- Closes the outer side of a robot's elbow plate, which has large open bores.
- Datum: centre of the plate's lower bore, on its outer face; x forward, z up.
- Plate edge: radius 56 mm about (0, 0) and 75 mm about (0, 150), joined by a straight line behind and a hollow curve of radius 260 mm in front. The cover should follow it.
- M4 threads, 12 mm deep, at (-18, 205), (-57, 160), (45, 187), (38, 94), (-48, 62), (38, 44) and (24, -41).
- Six M5 screw heads, 5 mm high, stand on the plate on a 95 mm circle about (0, 0).
- People work beside the arm at up to 250 mm/s while teaching it, so no edge may be sharp.
- It carries only its own weight and knocks. 60 a year.

A soft-edged shell with seven inner posts would need a mould with deep cores. At 60 a year I print it in PA12 powder, which needs no tool and no support under the dome, then fill and paint it.

The shell follows the plate's edge and rises 30.5 mm. That height leaves room for a 20 mm rounding all round the outer edge, the part that could meet a hand, and easily clears the M5 heads. The wall is 3 mm.

Each post stands on the plate, so tightening a screw presses on the post and not on the shell. Six of the heads sit 22 mm above the plate in 7.8 mm wells, with their tops 4.5 mm below the surface. The lowest well breaks into the rounding, where a head at that height would stand about 2 mm out on one side and could catch a hand. So that well is 5 mm deeper, and the thick top of its post with it: the screw head sits 17 mm above the plate and more than 1 mm below the well's rim, even once the rim is rounded. The mouths of the wells print sharp, the lowest with a lip of about 40 degrees, so I sand all seven to a radius of about 0.5 mm before painting. An M4 x 30 screw reaches 8 mm into the plate's thread, and so does an M4 x 25 in the deeper well.

CAD program (build123d, mm):

```python
"""Left cheek cover. The origin is on the axis of the plate's lower bore, 71.5 mm inside the plate's outer face; y points outward."""

import math
from typing import NamedTuple
from build123d import *

Y = Vector(0, 1, 0)
Z = Vector(0, 0, 1)
CUT = Mode.SUBTRACT
PITCH = {3: 0.5, 4: 0.7, 5: 0.8, 6: 1, 8: 1.25, 10: 1.5, 12: 1.75, 25: 1.5, 9.728: 0.907}
CORE = {3: 2.5, 4: 3.3, 5: 4.2, 6: 5, 8: 6.8, 10: 8.5, 12: 10.2, 25: 23.5, 9.728: 8.8}
CLEAR = {3: 3.4, 4: 4.5, 5: 5.5, 6: 6.6, 8: 9, 10: 11}
LEAD_IN = 0.5
DRILL_POINT = 140
CHEEK_L = 150
COVER_WALL = 3
HEAD_Y = 59.5
CHEEK_R, WAIST_R, CHEEK_T, CHEEK_Y, CHEEK_EDGE = (56, 75), 260, 12, 102, 20
CHEEK_OUT = HEAD_Y + CHEEK_T
CHEEK_SCREWS = [(-18, 205), (-57, 160), (45, 187), (38, 94), (-48, 62), (38, 44), (24, -41)]
ZERO_D = 3


class Hole(NamedTuple):
    """kind: drill, tap, ream, pocket (milled), or seat (bored, with a lead-in). The depth of a blind tap is that of its thread."""
    at: Vector
    along: Vector
    d: float
    depth: float
    kind: str = "drill"
    blind: bool = False

    @property
    def core(self):
        """The drill that goes first."""
        return {"tap": CORE.get(self.d), "ream": round(self.d - (0.2 if self.d > ZERO_D else 0.1), 1)}.get(self.kind, self.d)

    @property
    def drilled(self):
        """How deep the drill's full diameter goes."""
        return self.depth + self.blind * {"tap": 3 * PITCH.get(self.d, 0), "ream": 1.5}.get(self.kind, 0)


def on_y(y, points):
    return [Vector(u, y, v) for u, v in points]


def holes(places, along, d, depth, kind="drill", blind=False):
    return [Hole(at, along, d, depth, kind, blind) for at in places]


def facing(at, z, x=None):
    return Plane(at, x_dir=x, z_dir=z).location


def spun(points):
    """A solid of revolution about z from (radius, z) points."""
    return Solid.revolve(Face(Wire.make_polygon([(r, 0, z) for r, z in points])), 360, Axis.Z)


def cutter(hole):
    r, depth = hole.d / 2, hole.depth
    points = [(0, 0), (r + LEAD_IN, 0), (r, LEAD_IN), (r, depth)] if hole.kind == "seat" else [(0, 0), (r, 0), (r, depth)]
    if hole.blind:
        r = hole.core / 2
        points += [(r, depth), (r, hole.drilled)] * (hole.kind != "drill")
        depth = hole.drilled + r / math.tan(math.radians(DRILL_POINT / 2))
    return facing(hole.at, hole.along) * spun([*points, (0, depth)])


def drill(pattern):
    add([cutter(hole) for hole in pattern], mode=CUT)


def rod(d, start, end, axis=Z, at=(0, 0, 0)):
    return Solid.make_cylinder(d / 2, abs(end - start), Plane(Vector(at) + axis * min(start, end), z_dir=axis))


def along_y(face, start, end):
    """A face drawn as (x, z), pushed along y."""
    return Solid.extrude(Plane.XZ.offset(-start) * face, Y * (end - start))


def cover_posts(points, foot, seat, screw, side, within):
    """Screw posts of a cover on the side -1 or 1: from its skin down to foot, with the heads sunk to seat."""
    head = {3: 6.2, 4: 7.8}[screw]
    for at in on_y(0, points):
        post = rod(head + 1.6, side * foot, side * (seat - 2), Y, at).fuse(rod(head + 4, side * (seat - 2), side * 130, Y, at))
        add(post & within)
    drill(holes(on_y(side * foot, points), Y * side, CLEAR[screw], 60))
    drill(holes(on_y(side * seat, points), Y * side, head, 40))


CHEEK_SEAT, LOW_SEAT = CHEEK_OUT + 22, CHEEK_OUT + 17  # the lowest well breaks into the rounding, so its screw sits deeper


def cheek_outline(inset=0):
    """The plate's edge, less an inset: round at both ends, straight behind, waisted in front."""
    a, b = Vector(0, 0), Vector(0, CHEEK_L)
    ra, rb, waist = CHEEK_R[0] - inset, CHEEK_R[1] - inset, WAIST_R + inset
    v = ((ra + waist) ** 2 - (rb + waist) ** 2 + CHEEK_L ** 2) / (2 * CHEEK_L)
    centre = Vector(math.sqrt((ra + waist) ** 2 - v * v), v)
    p, q = a + (centre - a).normalized() * ra, b + (centre - b).normalized() * rb
    back = Vector(-math.sqrt(1 - ((rb - ra) / CHEEK_L) ** 2), (ra - rb) / CHEEK_L)
    return Face(Wire([Edge.make_three_point_arc(a + back * ra, (0, -ra), p), Edge.make_three_point_arc(p, centre + ((p + q) / 2 - centre).normalized() * waist, q),
                      Edge.make_three_point_arc(q, (0, CHEEK_L + rb), b + back * rb), Edge.make_line(b + back * rb, a + back * ra)]))


def cheek_dome(side, wall):
    dome = along_y(cheek_outline(wall), side * CHEEK_OUT, side * (CHEEK_Y - wall))
    return dome.fillet(CHEEK_EDGE - wall, dome.edges().group_by(Axis.Y)[-1 if side > 0 else 0])


side = 1

with BuildPart() as cover:
    add(cheek_dome(side, 0))
    add(cheek_dome(side, COVER_WALL), mode=CUT)
    within = cheek_dome(side, COVER_WALL / 2)
    cover_posts(CHEEK_SCREWS[:-1], CHEEK_OUT, CHEEK_SEAT, 4, side, within)
    cover_posts(CHEEK_SCREWS[-1:], CHEEK_OUT, LOW_SEAT, 4, side, within)  # all the wells' mouths are sanded to a radius of 0.5 before painting

result = cover.part
```
